- Carries the tyre and encloses a geared hub motor, IP68; 400 a year.
- Datum: the rim's inboard face; z outboard.
- Motor cover: spigot 162 to z 7.8, then 160 with an O-ring at z 11 to 13.7; six radial M3 at z 5.
- Rotor inside: 153 across, z 17.5 to 44.5.
- Ring gear: located in a bore of 160, face at z 55, six M3 on radius 76.3. Planet carrier: to z 58.2 within radius 53, and to 62.3 within radius 11.
- Outboard bearing 28 x 8, z 62.5 to 70.5, on a fixed axle.
- Tyre: seat 170, from z 11 outward, middle at z 61; 18 dogs 13.6 wide and 8.6 long reach in to radius 79 there.
- Outboard, a dish on radius 79 seats at z 69; a disc with a 34.1 bore and six M4 on radius 34 clamps it.
- Loads: 466 N radial, 227 N sideways at the tread (radius 170), 65 N m.
- A tyre change must not open the motor.

If rim and motor shell were two parts, the hub would need one more sealed joint. One turned piece of 6061 does both, with cover seat, gear bore and bearing seat cut in one chucking, so gears and bearings share an axis.

The end is closed over the bearing, and the six M4 holes for the dish are blind, with 1.2 left under them. An ordinary drill's point would take 1.0 of that and leave a skin of 0.2, so a flat-bottomed drill finishes them, and the tip of any pilot drill stops at their depth of 8.8 too; the program notes both. Taking off dish and tyre therefore opens nothing. The cover's radial screws lie inboard of the tyre, where they can be reached with it on.

Between cover and gear the wall is thinned to 1.5. The web is 2 thick, with spokes 10 wide behind it that reach the M4 holes and give them depth. Fillets between the spokes leave at least 4.5 mm round the bearing; the nose, which holds its last 1.5 mm, leaves 3.

The dogs lie in 18 notches, 14 x 9 and 6 deep, open outboard so that the tyre slides on. At 65 N m each would take 44 N even without adhesive. The gear's screws stand between notches, on small bosses, and carry 65 / 0.0763 / 6 = 142 N each.

CAD program (CadQuery, mm):

```python
"""Rim. Rim and motor shell in one; it stays shut when the tyre is changed. Its inboard face, the brief's datum, lies at z = 35.5 here."""

import math
import cadquery as cq

WIDTH = 645
TYRE_W = 100
HULL_Y = 156
FRAME_T = 20
FRAME_Y = HULL_Y + FRAME_T
PITCH = {3: 0.5, 4: 0.7, 5: 0.8, 6: 1, 8: 1.25, 14: 2}
CLEAR = {3: 3.4, 4: 4.5, 5: 5.5, 6: 6.6, 8: 9, 14: 15}
SINK = {3: 7.2, 4: 9.2, 5: 11.4}
EDGE = 0.5  # lead-in chamfers
RIM_R = 85
DOGS = 18
DOG_W = 14
DOG_H = 9
DOG_R = 3.2
DOG_ROOT_R = 79
RIM_END = WIDTH / 2 - FRAME_Y
TYRE_MID = RIM_END - TYRE_W / 2
CUP_Z = 106
HUB_SCREWS, HUB_SCREW_R = 6, 34
COVER_Z, COVER_T = 33, 2.5
RIM_START = COVER_Z + COVER_T
DISH_T = 1.5
RIM_FACE = CUP_Z - DISH_T
WEB_T, RIM_WALL, SPIGOT_R, RIM_BORE_R, LEDGE_R, RIM_WELL = 2, 1.5, 81, 80, 73, (51.5, 87)  # the wall is thinned from inside
PILOT_R, PILOT_END = 17, 108.3  # closed over the outboard bearing
HUB_SPOKE_W, HUB_T, HUB_TAP, HUB_DRILL = 10, 10, 7.6, 8.8  # spokes on the web keep the hub screws' holes blind; finish these with a flat-bottomed 3.3 drill, and let no drill's tip go deeper than 8.8
RIM_POCKET_R, RIM_CORNER_R, GEAR_BOSS_R = 77, 8.5, 3.2  # the ledge is milled away between the ring gear's screws
SPIGOT_STEP = 43.3
RING_Z = 46.5
RIM_SCREWS, RIM_SCREW_Z = 6, 40.5  # radial M3
BEARING_OUT, BEARING_OUT_Z = (12, 28, 8), 98  # 6001, floating
SEAT_OUT_R = (BEARING_OUT[1] - 0.02) / 2
LEDGE_Z = 90.5
GEAR_SCREWS = 6
GEAR_SCREW_R = 76.3
GEAR_TAP = 7
GEAR_DRILL = 8.5


def polar(r, angle):
    return r * math.cos(math.radians(angle)), r * math.sin(math.radians(angle))


def tap_drill(size):
    """The diameter of a thread's tap drill."""
    return round(size - PITCH[size] + 0.01, 1)


def spots_round(r, count, start=0):
    return [polar(r, start + 360 / count * k) for k in range(count)]


DOG_TURN = 180 / DOGS

WELL_R = RIM_R - RIM_WALL
HUB_Z, DOG_Z, DOG_END = RIM_FACE - HUB_T, TYRE_MID - DOG_H / 2, TYRE_MID + DOG_H / 2
BEARING_OUT_END = BEARING_OUT_Z + BEARING_OUT[2]
RIM_RECESS = (11.5, BEARING_OUT_END + 0.7)  # clears the bearing's inner ring
RIM_BORE = [(SPIGOT_R + 0.6, RIM_START), (SPIGOT_R, RIM_START + 1.2), (SPIGOT_R, SPIGOT_STEP + 0.2), (RIM_BORE_R, RING_Z - 0.3), (RIM_BORE_R, LEDGE_Z), (LEDGE_R, LEDGE_Z), (LEDGE_R, HUB_Z)]
RIM_SEAT = [(SEAT_OUT_R + EDGE, HUB_Z), (SEAT_OUT_R, HUB_Z + 1), (SEAT_OUT_R, BEARING_OUT_END), (RIM_RECESS[0], BEARING_OUT_END)]
RIM_NOSE = [(PILOT_R - EDGE, PILOT_END), (PILOT_R, PILOT_END - EDGE), (PILOT_R, RIM_FACE), (DOG_ROOT_R - EDGE, RIM_FACE), (DOG_ROOT_R, RIM_FACE - EDGE), (DOG_ROOT_R, DOG_END), (RIM_R - 1, DOG_END), (RIM_R, DOG_END - 1)]
HUB_SCREW_SPOTS, GEAR_SCREW_SPOTS = spots_round(HUB_SCREW_R, HUB_SCREWS), spots_round(GEAR_SCREW_R, GEAR_SCREWS)


def rim_pocket():
    """The room behind the web, between the hub's spokes and the bosses of the ring gear's screws."""
    reach = 1.1 * HUB_SPOKE_W  # takes in the corners between the spokes
    hub = (
        cq.Sketch()
        .slot(2 * HUB_SCREW_R, HUB_SPOKE_W)
        .slot(2 * HUB_SCREW_R, HUB_SPOKE_W, 60)
        .slot(2 * HUB_SCREW_R, HUB_SPOKE_W, 120)
        .clean()
        .vertices(cq.selectors.BoxSelector((-reach, -reach, -1), (reach, reach, 1)))
        .fillet(RIM_CORNER_R)
        .reset()
    )
    pocket = (
        cq.Sketch()
        .circle(RIM_POCKET_R)
        .parray(GEAR_SCREW_R, 0, 360, GEAR_SCREWS)
        .circle(GEAR_BOSS_R, mode="s")
        .reset()
        .vertices()
        .fillet(RIM_CORNER_R)
        .reset()
    )
    depth = RIM_FACE - WEB_T - LEDGE_Z
    ledge = cq.Workplane("XY", origin=(0, 0, LEDGE_Z))
    return ledge.placeSketch(pocket).extrude(depth).cut(ledge.placeSketch(hub).extrude(depth))


def dog_notches():
    """The notches of the rim in which the dogs lie."""
    notch = (
        cq.Workplane("XY")
        .box(RIM_R + 1 - DOG_ROOT_R, DOG_W, DOG_H, centered=(False, True, False))
        .edges("|Z and <X")
        .fillet(DOG_R)
        .val()
    )
    return (
        cq.Workplane("XY", origin=(0, 0, DOG_Z))
        .polarArray(DOG_ROOT_R, DOG_TURN, 360, DOGS)
        .eachpoint(lambda loc: notch.moved(loc))
    )


rim = (
    cq.Workplane("XZ")
    .polyline([*RIM_BORE, *RIM_SEAT, RIM_RECESS, (0, RIM_RECESS[1]), (0, PILOT_END), *RIM_NOSE, (RIM_R, RIM_START)])
    .close()
    .revolve(360, (0, 0, 0), (0, 1, 0))
)
well = (
    cq.Workplane("XY", origin=(0, 0, RIM_WELL[0]))
    .circle(WELL_R)
    .circle(LEDGE_R)
    .extrude(RIM_WELL[1] - RIM_WELL[0])
)
rim = rim.cut(well).cut(rim_pocket()).cut(dog_notches())

rim = (
    rim.copyWorkplane(cq.Workplane("XY", origin=(0, 0, RIM_FACE)))
    .pushPoints(HUB_SCREW_SPOTS)
    .cboreHole(tap_drill(4), 4, HUB_TAP, HUB_DRILL)
)
rim = (
    rim.copyWorkplane(cq.Workplane(cq.Plane((0, 0, LEDGE_Z), (1, 0, 0), (0, 0, -1))))
    .pushPoints(GEAR_SCREW_SPOTS)
    .cboreHole(tap_drill(3), 3, GEAR_TAP, GEAR_DRILL)
)
for x, y in spots_round(RIM_R, RIM_SCREWS):
    rim = (
        rim.copyWorkplane(cq.Workplane(cq.Plane((x, y, RIM_SCREW_Z), (0, 0, -1), (x, y, 0))))
        .pushPoints([(0, 0)])
        .cskHole(CLEAR[3], SINK[3], 90, RIM_R - SPIGOT_R + 1)
    )

result = rim
```
